- Axle for the idler sprocket at the top of a drilling rig's mast, over which the feed chain turns.
- Datum: middle of the mast, on the sprocket's axis.
- Two cheek plates carry the axle. Each is 20 mm thick, with its inner face at ±125 mm and a 60 mm bore.
- The sprocket turns on two needle bearings of 60 mm bore and 45 mm width, one in each end of a 249 mm hub.
- A cap, 78 mm across and 8 mm thick, goes on each end of the axle. It has two holes for M12 screws, 30 mm apart along the mast, an 18 mm hole for a grease nipple, 17 mm off centre, and a flat. A keeper welded to one cheek lies along that cap's flat.
- Load: 74 kN in each chain run at relief pressure, so 148 kN along the mast, always in line with it.
- The axle must neither turn nor creep out.
- Grease has to reach the space between the bearings from outside the cheeks, in rain and dust.
- 40 a year.

The bearings sit close to the cheeks, so the pin bends over a short lever. From the middle of a cheek to the middle of a bearing is 33 mm, and 74 kN × 33 mm on a 60 mm section gives about 115 MPa. Hardened shaft steel carries that and resists wear under the bearings. The pin is sawn from bar, ground to 59.98 mm for a close sliding fit, and cut 290 mm long to end flush with the cheeks.

Each end has two M12 threads, 30 mm apart, for a cap. Two screws tie the pin to the cap, and the keeper on the cheek stops the cap's flat, so the pin can't turn. One screw in the centre would let it turn under the cap.

Grease enters an M8 thread in one end, 17 mm off centre, and leaves by a 4 mm cross hole 70 mm in. That is just inside the first bearing. The outlet lies square to the load, away from the most stressed fibres.

CAD program (build123d, mm):

```python
"""Idler pin. The grease comes out between the bearings, square to the load.
The origin is the middle of the greased end, 145 mm from the middle of the mast; x runs along the mast."""

from collections import namedtuple
from build123d import *

X = Vector(1, 0, 0)
Y = Vector(0, 1, 0)
SIDES, CUT = (1, -1), Mode.SUBTRACT


def grid(dx, dy, centre=(0, 0)):
    return sorted({(centre[0] + i * dx / 2, centre[1] + j * dy / 2) for i in SIDES for j in SIDES})


PRESS = 0.06
PIN_PLAY = 0.08 + PRESS  # for pins in pressed-in bushes, which close a little; the idler pin has a play of its own
Pin = namedtuple("Pin", "d grip play", defaults=[PIN_PLAY])
IDLER_PIN = Pin(60, 290, 0.02)
IDLER_GREASE = (0, 17)
IDLER_GREASE_L = 70


def aim(point, way, x=None):
    """A place whose z runs along way."""
    way = Vector(way)
    return Location(Plane(point, x_dir=x or (Y if abs(way.normalized().X) > 0.99 else X - way * (way.X / way.dot(way))), z_dir=way))


def XY(z):
    return Pos(0, 0, z)


OVER = Rot(180, 0, 0)


def spots(face, points, way=1):
    """Places at points of a face; way -1 turns them over."""
    return [face * Pos(*p[:2]) * (OVER if way < 0 else Pos()) for p in points]


def rod(d, a, b, mode=Mode.ADD):
    add(Solid.make_cylinder(d / 2, (Vector(b) - Vector(a)).length, Plane(aim(a, Vector(b) - Vector(a)))), mode=mode)


def bores(d, depth, places):
    add([Solid.make_cylinder(d / 2, depth, Plane(at * OVER)) for at in places], mode=CUT)


def turned(*corners, at=Location(), mode=Mode.ADD):
    """Revolves the corners (radius, z) about the z of a place."""
    add(at * Solid.revolve(Face(Wire.make_polygon([(r, 0, z) for r, z in corners])), 360, Axis.Z), mode=mode)


def pin_screws(pin):
    """The size and the places of a cap's screws. The main pins have two, so that a keeper on the cap's flat stops them turning."""
    return 12 if pin.d > 50 else 10, grid(pin.d / 2 * (pin.d >= 50), 0)


def make_pin(pin):
    """Runs from the origin along -z; a cap is screwed to each end."""
    r, (screw, points) = (pin.d - pin.play) / 2, pin_screws(pin)
    with BuildPart() as p:
        turned((0, 0), (r - 0.4, 0), (r, -0.8), (r, 0.8 - pin.grip), (r - 0.4, -pin.grip), (0, -pin.grip))
        bores(screw, 2 * screw, spots(XY(0), points) + spots(XY(-pin.grip), points, -1))
    return p.part


with BuildPart() as p:
    add(make_pin(IDLER_PIN))
    bores(6.8, IDLER_GREASE_L + 4, [Pos(*IDLER_GREASE)])
    bores(8, 10, [Pos(*IDLER_GREASE)])
    rod(4, (0, IDLER_PIN.d / 2, -IDLER_GREASE_L), (*IDLER_GREASE, -IDLER_GREASE_L), CUT)

result = p.part
```
